Inside a fraction collector's arm, a small carriage takes the dispensing nozzle from tube to tube. It joins a guide block, a belt clamp and a solenoid valve with the nozzle under it.

Datum: nozzle axis x 0, y 0, with y along the arm; z 0 is the top of the guide block and of the clamp.
- Guide block 20 wide × 40 long, centred at x 15; M3 threads at x 7.5 and 22.5, y ±8.
- Belt clamp over x −19 to −5.4; screws at x −15, y ±7. The belt pulls with up to 32 N at x −9.
- The valve sits on top at z 6, over x −12 to 4.4, y −13 to 28, and over x −26 to −12, y 12 to 28. It has M3 threads at x 0, y ±9, facing down, and must come off without disturbing the guide.
- The nozzle, 8 mm in diameter, passes down from the valve.
- The arm's cover leaves x ±27.5.

Solvent may drip here. We need 300 a year.

All the neighbours meet at two parallel levels, 6 mm apart, so the carriage is a flat 6 mm plate. It is milled from 6061 and anodised black.

The plate runs from x −25 to 26.5 and y −14 to 21. It covers all four guide screws and both clamp screws, and leaves 1 mm to the cover on the right.

The clamp and guide screws lie close beside the valve. They are all sunk 3 mm, which brings their heads level with the top or just below it, with 3 mm of plate left under each head. The valve is held from below through two plain 3.4 mm holes, so it comes off without loosening the guide.

An 8.5 mm hole passes the nozzle with 0.25 mm all round; the valve locates it, not the plate.

The belt pulls 24 mm to one side of the rail. That twists the guide block with 32 N × 0.024 m = 0.77 N m, a small load for a miniature guide of this length.

CAD program (FreeCAD, mm):

```python
"""Y carriage."""

import FreeCAD as App
import Part
from FreeCAD import Vector

DOWN = Vector(0, 0, -1)
UP = Vector(0, 0, 1)
CLEAR = {3: 3.4, 4: 4.5, 5: 5.5}
CARRIER_T = 6
BLOCK_HOLES = (16, 15)
Y_RAIL_X = 15
Y_BELT_X = -15


def pair(spacing, middle=0):
    return middle - spacing / 2, middle + spacing / 2


# The block lies along Y, so its hole spacings swap
BLOCK_SCREWS = [Vector(x, y, 3) for x in pair(BLOCK_HOLES[1], Y_RAIL_X) for y in pair(BLOCK_HOLES[0])]
CLAMP_SCREWS = [Vector(Y_BELT_X, y, 3) for y in pair(14)]
DIVERTER_SCREWS = [Vector(0, y, CARRIER_T) for y in pair(18)]


def drill(places, d, depth):
    return [Part.makeCylinder(d / 2, depth, place, DOWN) for place in places]


def counterbore(places, d, head, depth):
    """Screw holes under the places, and room for the heads above them."""
    heads = [Part.makeCylinder(head / 2, 5, place, UP) for place in places]
    return drill(places, CLEAR[d], depth) + heads


NOZZLE_D = 8

carriage = Part.makeBox(26.5 + 25, 21 + 14, CARRIER_T, Vector(-25, -14, 0))
corners = [e for e in carriage.Edges if e.BoundBox.ZLength > CARRIER_T / 2]
carriage = carriage.makeFillet(3, corners)

holes = counterbore(BLOCK_SCREWS + CLAMP_SCREWS, 3, 6, CARRIER_T)
holes += drill(DIVERTER_SCREWS, CLEAR[3], CARRIER_T)
holes += drill([Vector(0, 0, CARRIER_T)], NOZZLE_D + 0.5, CARRIER_T)
carriage = carriage.cut(holes).removeSplitter()

result = carriage
Part.show(result)
```
